A gripper's only cable enters its aluminium body through this part, which also closes the opening. From the body's base and the centreline of one flat side, the opening is 23 × 13 mm, centred 8.5 mm to the right and 14.5 mm up. A foam seal in a sunk seat round it reaches 26.6 × 16.6 mm, with 7.8 mm corner radii. The flat is 55 mm wide up to 23 mm height and narrows to 47 mm at 27 mm. The cable comes through an M12 × 1.5 elbow gland with a 16 mm collar and a 7 mm thread. The cable leaves to the right, through a 12 mm nut that starts 11 mm from the thread's axis and needs a spanner. People will tug the cable, and splashes occur. Cable and gland are replaced together with this part, 400 a year.

The gland sets the thickness. In 5 mm of 5052 sheet its M12 × 1.5 thread has 5 / 1.5 = 3.3 turns, and the thickness also stiffens the plate against a tug on the cable.

The plate is 48 × 25 mm, from 2 to 27 mm above the base, with 3.7 mm corners that stay on the narrowing flat. It lands on metal all round the seal.

I put the gland 13.5 mm right of centre and 14.5 mm up. Its thread then projects into the opening without touching the edge, and its nut starts 0.5 mm beyond the plate's side, where a spanner reaches it.

Four M2.5 countersunk screws sit in the corners, 40.6 × 17.6 mm apart. There they miss both the seal's rounded corners and the gland's collar.

The outline is laser-cut, then the holes are countersunk and the gland's thread is tapped.

CAD program (CadQuery, mm):

```python
"""Cable plate."""

import cadquery as cq

CLEAR = {2: 2.4, 2.5: 2.9, 3: 3.4, 5: 5.5}
SINK = {2: 4.5, 2.5: 5.6, 3: 6.7}  # ISO 10642 heads
PLATE_W, PLATE_LOW, PLATE_TOP, PLATE_T, PLATE_R = 48, 2, 27, 5, 3.7
PLATE_SCREWS = [(s * (PLATE_W / 2 - PLATE_R), z) for s in (-1, 1) for z in (PLATE_LOW + PLATE_R, PLATE_TOP - PLATE_R)]
GLAND_D = 12
GLAND_AT = (13.5, 14.5)

plate = (
    cq.Workplane("XY", origin=(0, (PLATE_LOW + PLATE_TOP) / 2, 0))
    .box(PLATE_W, PLATE_TOP - PLATE_LOW, PLATE_T, centered=(True, True, False))
    .edges("|Z")
    .fillet(PLATE_R)
    .faces(">Z")
    .workplane(origin=(0, 0, PLATE_T))
    .pushPoints([GLAND_AT])
    .hole(GLAND_D)
    .faces(">Z")
    .workplane(origin=(0, 0, PLATE_T))
    .pushPoints(PLATE_SCREWS)
    .cskHole(CLEAR[2.5], SINK[2.5], 90)
)

result = plate
```
